- Holds one gear motor of a robot car upright on a 3 mm plastic deck. The same piece should serve all four corners: 12,000 a year.
- Datum: the deck's top face, on the centre line of the motor's two mounting holes.
- The motor's flat side stands upright. Its two 3.1 mm through holes lie 2.75 and 20.25 mm above the deck, and screws enter from the motor's far side.
- The deck has two 3.4 mm holes 8 mm apart, ±4 mm from the centre line and 3 mm from the motor's flat side.
- The wheel pushes up with 7.6 N, 38.5 mm outboard of the motor's flat side and 20.5 mm to one side of the centre line, towards the car's nearer end. The motor stalls at 0.08 N m, and the drive vibrates.
- Room: 15 mm to either side of the centre line and 36 mm above the deck, where screw ends hang from the upper deck.

The wheel tips the piece about its inner bottom edge. With a block 6 mm thick the foot screws have a lever of only 3 mm: 7.6 x 44.5 / 3 = 113 N, or 56 N a screw. The wheel also stands 20.5 mm to one side, and the stalled motor can twist the same way: (7.6 x 20.5 + 80) / 8 = 29.5 N more on the nearer screw, 86 N in all, under vibration. A plastic thread would creep, so I use aluminium 6061-T6.

A plain block of 14 x 6 x 24 mm can be sawn from flat bar, then drilled and tapped in two set-ups. It is symmetrical and fits every corner.

The upper motor hole is a 3.2 mm clearance hole for a screw and nut. At the lower one, 2.75 mm above the deck, an M3 nut would touch the deck and could not turn, so that hole is tapped M3.

The foot holes are tapped 8 mm deep. Their 2.5 mm drillings run right through, so the tap meets no blind end. They pass 1 mm clear of the lower cross hole.

The model, in CadQuery:

```python
"""Motor bracket. z = 0 is the deck's top face; y = 0 is the middle of the block's thickness, 3 mm from the motor's flat side."""

import cadquery as cq

SHEET = 3
M3_HOLE = 3.2
LOWER_Z = 15.5
LOWER_TOP = LOWER_Z + SHEET
WHEEL_R = 30
MOTOR_HOLE_PITCH = 17.5
BRACKET_W = 14
BRACKET_T = 6
BRACKET_H = 24
BRACKET_PITCH, BRACKET_THREAD, M3_CORE = 8, 8, 2.5
BRACKET_HOLES = [WHEEL_R - LOWER_TOP + side * MOTOR_HOLE_PITCH / 2 for side in (-1, 1)]  # the lower one is tapped: a nut has no room so near the deck


bracket = cq.Workplane("XY").box(BRACKET_W, BRACKET_T, BRACKET_H, centered=(True, True, False))
for z, diameter in zip(BRACKET_HOLES, (3, M3_HOLE)):
    bracket = bracket.copyWorkplane(cq.Workplane("XZ", origin=(0, -BRACKET_T / 2, z))).hole(diameter)
bracket = (
    bracket.copyWorkplane(cq.Workplane("XY"))
    .rarray(BRACKET_PITCH, 1, 2, 1)
    .circle(1.5)
    .cutBlind(BRACKET_THREAD)
    .copyWorkplane(cq.Workplane("XY"))
    .rarray(BRACKET_PITCH, 1, 2, 1)
    .circle(M3_CORE / 2)
    .cutBlind(BRACKET_H)
)

result = bracket
```
